- Insulating cover for a ring-shaped connection board in a 600 V motor: at least 3 mm of air from its joints to metal, up to 120 °C. Datum: the board's upper face and the axis; angles anticlockwise from above.
- Board 80.4 mm outside, 56 mm inside, 1.6 mm thick; joints stand 0.9 mm up.
- Below it, a plastic wall 80.6 mm across begins at -3.6 mm. So do plastic cheeks round the bore, from radius 27.1 mm outward.
- Metal: a bore of 83.2 mm outside, a 53 mm disc within the ring, and a screw head down to 2.9 mm at radius 33 mm, 150°.
- A power socket, 15.6 x 8.5 mm, stands on the board, centred 32.45 mm from the axis at 90°. Its plug, 13.6 mm wide, reaches outward from it over the cover, with its underside at 2.6 mm.
- A sensor socket, 4.4 x 3.2 x 6 mm, must open at 15.9 mm, through an 8 mm hole at radius 34.6 mm, 45°.
- 20,000 a year.

The metal is too near for air alone, so the cover makes the path go round its edges. An outer skirt reaches 6 mm below the board's face and overlaps the plastic wall by 2.4 mm. An inner collar reaches down 3.3 mm through the board's bore and ends 0.3 mm above the cheeks.

Room is tight on every side. The skirt is 0.85 mm thick and leaves 0.3 mm to the metal bore. The roof is 1 mm thick over 1.4 mm of room, so it clears the joints by 0.5 mm and the screw head by about as much. The power plug passes 0.2 mm above it. The collar's 54 mm bore clears the disc.

A duct 7.6 mm across rises through the hole. Inside it narrows gently, so that the sensor socket presses into its end. A window leaves 0.2 mm round the power socket.

PBT-GF30 V0 fills such thin walls and resists flame. The mould gates on the skirt's end face, where a gate mark costs no radial room.

CAD program (FreeCAD, mm):

```python
"""Star cover. It lies on the star board at z = 0, with a skirt over the former's wall, a collar in the board's bore and a duct through the shield's web."""

import math
import FreeCAD as App
import Part
from FreeCAD import Vector

STACK_AT = 40
SHEET_T = 0.5
STATOR_SHEETS = 112  # nominal
SHIELD_AT = STACK_AT + STATOR_SHEETS * SHEET_T
DRAFT = 1
LEAD_IN = 0.5
FORMER_H = 9.5
WALL_OUTER = 40.3
BOARD_T = 1.6
STAR_LIFT = 2
STAR_AT = SHIELD_AT + FORMER_H + STAR_LIFT
STAR_TOP = STAR_AT + BOARD_T
HOOD_WALL, HOOD_ROOF, HOOD_ROOM, HOOD_SKIRT, HOOD_COLLAR = 0.85, 1, 1.4, 6, 3.3  # the star cover: over 4 of air from every joint to metal
HOOD_BORE = 54
PHASE_SOCKET, PHASE_SOCKET_AT = (15.6, 8.5, 7.4), 28.2
WAY_R = 34.6
WAY_ANGLE = 45
DUCT_D, DUCT_END = 7.6, 125
SENSOR_SOCKET = (4.4, 6, 3.2)


def polar(radius, angle):
    return (radius * math.cos(math.radians(angle)), radius * math.sin(math.radians(angle)))


def lean(length, angle=DRAFT):
    return abs(length) * math.tan(math.radians(angle))


WAY = polar(WAY_R, WAY_ANGLE)


def outline(points):
    """A polygon; a third number rounds that corner."""
    corners = []
    for i, point in enumerate(points):
        p = Vector(point[0], point[1], 0)
        if len(point) < 3:
            corners.append((p, None, p))
            continue
        radius = point[2]
        before, after = points[i - 1], points[(i + 1) % len(points)]
        a = (Vector(before[0], before[1], 0) - p).normalize()
        b = (Vector(after[0], after[1], 0) - p).normalize()
        half = a.getAngle(b) / 2
        reach = radius / math.tan(half)
        middle = p + (a + b).normalize() * (radius / math.sin(half) - radius)
        corners.append((p + a * reach, middle, p + b * reach))
    edges = []
    for i, (start, middle, end) in enumerate(corners):
        edges.append(Part.LineSegment(corners[i - 1][2], start).toShape())
        if middle is not None:
            edges.append(Part.Arc(start, middle, end).toShape())
    return Part.Wire(edges)


def section(*points):
    """Half the section of a round feature, as (radius, z)."""
    return Part.Face(outline(points).rotated(Vector(0, 0, 0), Vector(1, 0, 0), 90))


def pin(d, start, end, angle=2):
    """A drafted boss or core pin, d across at its start."""
    return Part.makeCone(d / 2, d / 2 - lean(end - start, angle), end - start, Vector(0, 0, start))


def rounded_box(width, length, radius, x=0, y=0):
    return outline([(x + i * width / 2, y + j * length / 2, radius) for i, j in ((1, 1), (-1, 1), (-1, -1), (1, -1))])


DUCT_H = DUCT_END - STAR_TOP


def duct_core():
    """It narrows to the seat of the sensor's socket."""
    grow = 2 * lean(DUCT_H - SENSOR_SOCKET[1] / 2, 0.5)
    width, length = SENSOR_SOCKET[0] + grow, SENSOR_SOCKET[2] + grow
    inset = lean(DUCT_H, 0.5)
    bottom = rounded_box(width, length, 0.6, *WAY)
    end = rounded_box(width - 2 * inset, length - 2 * inset, 0.6 - inset, *WAY).translated(Vector(0, 0, DUCT_H))
    return Part.makeLoft([bottom, end], True, True)


skirt, collar, top = WALL_OUTER + 0.05, HOOD_BORE / 2, HOOD_ROOM + HOOD_ROOF
width, depth, _ = PHASE_SOCKET
part = section((skirt + 0.08, -HOOD_SKIRT), (skirt + HOOD_WALL + 0.08, -HOOD_SKIRT), (skirt + HOOD_WALL, top, 0.8), (collar + 0.06, top, 0.5), (collar, -HOOD_COLLAR),
               (collar + HOOD_WALL, -HOOD_COLLAR), (collar + HOOD_WALL + 0.05, 0), (collar + 1.8, 0), (collar + 1.85, HOOD_ROOM, 0.3), (skirt, HOOD_ROOM, 0.3))
part = part.revolve(Vector(0, 0, 0), Vector(0, 0, 1), 360)

duct = pin(DUCT_D, top, DUCT_H, DRAFT).translated(Vector(*WAY, 0))
duct = duct.makeChamfer(LEAD_IN, [e for e in duct.Edges if e.BoundBox.ZMin > DUCT_H - 0.01])
part = part.fuse(duct).removeSplitter()
part = part.cut(duct_core())

socket = Part.makeBox(width + 0.4, depth + 0.4, top, Vector(-(width + 0.4) / 2, PHASE_SOCKET_AT - 0.2, 0))
part = part.cut(socket)

result = part
Part.show(result)
```
